A water cannon turns on a fixed hollow post, 60 a year. Heights are in mm from the main bearing's lower face. The post stands in a base flange, on a ledge at -58.5 in an 88.2 mm pocket. A fixed-height cable drum grips its 88 mm neck with a 3.5 mm rib reaching in to 84.6 mm diameter, centred at -19; a turning collar with an 89 mm hole surrounds it from -7 to 0. Above come bearing 61914 (70 × 100 × 16), a loose spacer tube of 78 mm outside diameter from 16 to 68, a worm wheel of 70 mm bore, 28 long, centred at 82, and bearing 61814 (70 × 90 × 10) ending at 106; the cannon's 70 mm sealing bore runs from 111 to 125. The post passes 40 L/s through 58 mm at 1.0 MPa. Recoil is 1.7 kN, 238 above the datum, and the wheel bears 114 N m.

Water and bearings share one axis, so I turn the post from hollow 304 bar and weld its foot into the flange. The bore is 58 mm throughout.

The neck is 88 mm, with a 4 mm wide, 2 mm deep groove for the drum's rib. It ends at -8, below the bearing, and a 78 mm shoulder carries the inner ring. Above that, 69.98 mm lets both bearings slide on.

Pressure on the 70 mm seal lifts the cannon with 3.85 kN. The stack passes this to a circlip in a 67 mm groove at 106, whose 320 mm² shoulder sees 12 MPa.

Recoil stresses the post most at the main bearing: 1.7 kN × 230 mm = 391 N m on a 70/58 mm tube is 22 MPa. A keyseat 5 wide, 3 deep and 25 long holds the wheel and leaves 3 mm of wall. At the top, a 66 mm groove squeezes a 2.5 mm O-ring by a fifth.

The model, in CadQuery:

```python
"""Slew spigot."""

import cadquery as cq

DECK_Z = 592.5
WATERWAY = 58
KNEE_Z = 809
SWIVELS = {"slew": (151, 82, 224), "elevation": (136, 70, 14)}  # main bearing's lower face from the cannon's knee; worm from that face; the worm's side, degrees
SPIGOT_D = 70
WHEEL_KEY = 25  # its length
NECK_D = 88
NECK_GROOVE = (637, 641, 2)  # takes the drum's rib: from, to, depth


def section(*corners):
    """Half the section of a round piece, to revolve about z: corners (r, z), or (r, z, chamfer)."""
    points = []
    for k, (r, z, *edge) in enumerate(corners):
        here = cq.Vector(r, z)
        beside = [cq.Vector(*c[:2]) for c in (corners[k - 1], corners[(k + 1) % len(corners)])]
        points += [here + (b - here).normalized() * edge[0] for b in beside] if edge else [here]
    return cq.Workplane("XZ").polyline(points).close()


def keyseat(shaft, r, middle, wide, deep, length):
    """Cuts a shaft's keyseat on its +x side."""
    seat = cq.Plane(origin=(r - deep, 0, middle), xDir=(0, 0, 1), normal=(1, 0, 0))
    return shaft.cut(cq.Workplane(seat).slot2D(length, wide).extrude(2 * deep))


def spigot_end(worm):
    """The post's upper end, from the shoulder under the main bearing to the bore."""
    r, land, clip, end = SPIGOT_D / 2 - 0.01, SPIGOT_D / 2 - 0.05, worm + 24, worm + 42  # the bearings slide on
    return [
        (39, 0), (r, 0),
        (r, clip), (33.5, clip), (33.5, clip + 2.65), (r, clip + 2.65),
        (r, clip + 5), (land, clip + 5),
        (land, end - 9), (33, end - 9), (33, end - 5.6), (land, end - 5.6),
        (land, end, 1), (WATERWAY / 2, end, 1),
    ]


BASE_Z = KNEE_Z - SWIVELS["slew"][0] - DECK_Z  # the main bearing's lower face above the base flange's underside

worm, foot, r = SWIVELS["slew"][1], 7 - BASE_Z, NECK_D / 2
(low, high), root = (z - DECK_Z - BASE_Z for z in NECK_GROOVE[:2]), r - NECK_GROOVE[2]

spigot = section(
    (WATERWAY / 2, foot, 1), (r, foot, 0.5),
    (r, low), (root, low), (root, high), (r, high),
    (r, -8, 0.5), (39, -8),
    *spigot_end(worm),
).revolve(360, (0, 0), (0, 1))
spigot = keyseat(spigot, SPIGOT_D / 2, worm, 5, 3, WHEEL_KEY)

result = spigot
```
